- Holds a small bench hand on a table, with its fingers pointing up at 40 degrees to the table top.
- Mates with the hand's flat wrist pad, 44 mm wide and 13 mm high, square to the fingers. Datum: the middle of the pad's lower edge.
- The pad has two M3 threads at 15 mm to either side and 7 mm up, 3.7 mm deep. The screws are 6 mm long with 5.5 mm heads.
- The hand weighs 140 g, with its centre of mass about 57 mm out from the pad and 7.5 mm up. It may hold 0.1 kg about 90 mm out.
- It must stand free, and draw the eye as little as possible.
- Dry rooms; 5 a year.

The hand's weight must fall well inside the foot. With the pad's lower edge 8 mm up the lip, the centre of mass lands about 36 mm from the corner. The foot runs 62 mm under the hand, which also covers 0.1 kg in the closed hand.

Clear acrylic hides itself best. One laser-cut strip, 50 mm wide and 2.5 mm thick, needs a single hot bend of 50 degrees and no tool beyond a form. The inside radius is 4 mm. The 8 mm below the pad keeps the pad clear of the bend.

The load bends the strip by about 100 N mm. Over 50 × 2.5² / 6 = 52 mm³ that is 2 MPa, so thickness is no issue for strength. It does suit the screws: 6 mm less 2.5 mm leaves 3.5 mm in a 3.7 mm thread. The holes are 3.4 mm wide. The lip ends level with the pad's top, and its two corners are rounded by 1.5 mm.

The part in OpenSCAD (millimetres):

```openscad
/*
Stand.

The origin is on the table, in the middle of the width, where the outer faces of foot and lip would meet if the bend were sharp.
y runs along the foot and z up; the middle of the pad's lower edge lies at y = -3.2, z = 7.7.
*/

$fn = 96;

LEAN = 40;  // of the hand, against the table
STAND_W = 50;
STAND_T = 2.5;
STAND_R = 1.5;
STAND_FOOT = 62;
STAND_BEND = 4;
// along the lip, from the stand's corner to the pad's lower edge, and from there to the screws
WRIST_UP = 8;
WRIST_Z = 7;
WRIST_SCREWS = [-15, 15];
WRIST_CLEAR = 3.4;
PAD_H = 13;

STAND_LIP = WRIST_UP + PAD_H;

outer = STAND_BEND + STAND_T;
start = outer * tan(45 - LEAN / 2);
steps = 16;  // in the bend
eps = 0.01;

// a point on the bend, at radius r
function bend(r, a) = [start + r * cos(a), outer + r * sin(a)];

// a point of the lip's profile, so far up from the corner and in from the outer face
function lip_point(up, in) = [in * cos(LEAN) - up * sin(LEAN), in * sin(LEAN) + up * cos(LEAN)];

module profile() {
    sweep = 90 - LEAN;
    polygon(concat(
        [[STAND_FOOT, 0], [STAND_FOOT, STAND_T]],
        [for (i = [0:steps]) bend(STAND_BEND, 270 - sweep * i / steps)],
        [lip_point(STAND_LIP, STAND_T), lip_point(STAND_LIP, 0)],
        [for (i = [0:steps]) bend(outer, 270 - sweep + sweep * i / steps)]
    ));
}

// x along the width, y down the lip, z from its outer face to its inner one
module on_lip() {
    rotate([LEAN - 90, 0, 0]) children();
}

// what rounding takes off the lip's upper corner at +x
module corner() {
    translate([STAND_W / 2 - STAND_R, STAND_R - STAND_LIP, -eps])
        linear_extrude(STAND_T + 2 * eps)
            difference() {
                translate([0, -STAND_R - eps]) square(STAND_R + eps);
                circle(STAND_R);
            }
}

difference() {
    rotate([90, 0, 90])
        linear_extrude(STAND_W, center = true)
            profile();
    on_lip() {
        corner();
        mirror([1, 0, 0]) corner();
        for (x = WRIST_SCREWS)
            translate([x, -WRIST_UP - WRIST_Z, -eps])
                cylinder(d = WRIST_CLEAR, h = STAND_T + 2 * eps);
    }
}
```
